- Axle on which a camera platform rolls, and the brake that locks it.
- Datum: roll axis and the front face of the link behind.
- Link: a 12.0 mm reamed bore, 14.5 mm deep. Two shoulder screws, 4 mm with M3 × 7 ends, come through 10 mm above and below the axis. An M6 lock bolt on the axis ends 2.1 mm short of the face.
- Platform: 28.0 mm bore from 0.5 to 21 mm ahead of the face. At the front it opens in a cone, 30° to the axis, to 33 mm, then into a recess 40.5 mm wide and 2.85 mm deep. A 0.5 mm PET washer with a 28.3 mm bore fills the gap between platform and link. A pointer on the platform's front stands above the axis when the platform is level, and swings 100° each way.
- Tightening the bolt must pull the platform back and lock it, with at least 0.5 mm for wear.
- The user reads the roll angle from the front.
- 4.3 N m, as bending or as roll torque. Runs dry. 20,000 a year.

Bearing, cone and spigot must share one axis, so the piece is turned from 6061-T6 bar with those fits in one chucking, then anodised.

The 27.96 mm body carries the platform, and the 30° cone in front locks it when the bolt pulls. The back of the body stands 1 mm off the link, which is the travel for locking and wear. The 39.5 mm flange is 2 mm thick in a 2.85 mm recess, so the cone seats before the flange touches. That leaves the cone 0.85 mm, enough for the 0.5 mm of wear and the tolerances of both cones. A 2.5 mm flange would leave only 0.35 mm, 0.15 mm short of the wear alone.

The flange's face has eleven engraved marks that point at the axis, from 90° on one side of the top to 90° on the other, in steps of 18°. So the pointer meets a mark at level and at a quarter turn either way. Ten marks, 9° to 81° either side of the top, would miss all three, and a mark laid along the circle would cover 12°.

The 11.95 mm spigot is 14.5 mm long and slides in the link. With the lock slack it takes the bending alone: 4,300 N mm / 157 mm³, the section less its M6 hole, is 27 MPa. Two M3 holes, 10 mm from the axis, take the shoulder screws. They keep the journal from turning, at 4.3 N m / 20 mm = 215 N each.

CAD program (CadQuery, mm):

```python
"""Roll journal. Its flange carries the roll scale, and its spigot slides in the link. Two shoulder screws keep it from turning and from coming off; the lock bolt draws its dry cone into the platform.
Z = 0 is the back of the body, 1 mm ahead of the link's front face; +Z points to the front and +Y up."""

from math import radians, tan
import cadquery as cq

JOURNAL_D = 28
ROLL_CONE, ROLL_CONE_D, ROLL_DRAW = 30, 33, 1
SHOULDER_THREAD = 7
SHOULDER_R = 10
ROLL_SPIGOT_D, ROLL_SPIGOT_L = 12, 14.5  # the journal's spigot slides in the link and carries the platform
LINK_R = 20
BLOCK_FRONT = -41
DIAL_D, DIAL_T, DIAL_RECESS, TICK_R, TICK_L, TICK_STEP, TICKS = 39.5, 2, 2.85, 16.2, 3.5, 18, 11


def revolved(points, origin=(0, 0, 0)):
    """Revolves an outline of (radius, height) points about the vertical through the origin."""
    return cq.Workplane("XZ", origin=origin).polyline(points).close().revolve(360, (0, 0), (0, 1))


def hole(at, d, depth, tap, tap_depth):
    """Drilled and tapped hole, upward from its mouth; threads stand at their major diameter."""
    r = d / 2
    return revolved([(0, 0), (tap / 2, 0), (tap / 2, tap_depth), (r, tap_depth),
                     (r, depth), (0, depth + 0.6 * r)], at)


def lean(length, angle):
    return length * tan(radians(angle))


ROLL_JOURNAL_HOLES = [
    hole((0, 0, -ROLL_SPIGOT_L), 5, 16, tap=6, tap_depth=14.2),
    *[hole((0, y, 0), 2.5, 10, tap=3, tap_depth=SHOULDER_THREAD + 1) for y in (-SHOULDER_R, SHOULDER_R)],
]

JOURNAL_R = JOURNAL_D / 2 - 0.02
ROLL_SPIGOT_R = ROLL_SPIGOT_D / 2 - 0.025
ROLL_JOURNAL_L = -BLOCK_FRONT - LINK_R - ROLL_DRAW
ROLL_SEAT = [(JOURNAL_R, DIAL_RECESS + lean(ROLL_CONE_D / 2 - JOURNAL_R, 90 - ROLL_CONE)),
             (ROLL_CONE_D / 2 + lean(DIAL_RECESS - DIAL_T, ROLL_CONE), DIAL_T)]  # radii and depths under the platform's front

top, tip = ROLL_JOURNAL_L, -ROLL_SPIGOT_L
journal = revolved([
    (0, tip), (ROLL_SPIGOT_R - 0.5, tip), (ROLL_SPIGOT_R, tip + 0.5), (ROLL_SPIGOT_R, 0),
    (JOURNAL_R - 0.5, 0), (JOURNAL_R, 0.5), *[(r, top - depth) for r, depth in ROLL_SEAT],
    (DIAL_D / 2, top - DIAL_T), (DIAL_D / 2, top - 0.5), (DIAL_D / 2 - 0.5, top), (0, top),
])

ticks = (
    cq.Workplane("XY", origin=(0, 0, top))
    .polarArray(TICK_R, 0, TICK_STEP, TICKS, fill=False)  # the middle mark stands at the top, for level
    .slot2D(TICK_L, 1)
    .extrude(-0.3)
)
journal = journal.cut(ticks)

for drilled in ROLL_JOURNAL_HOLES:
    journal = journal.cut(drilled)

result = journal
```
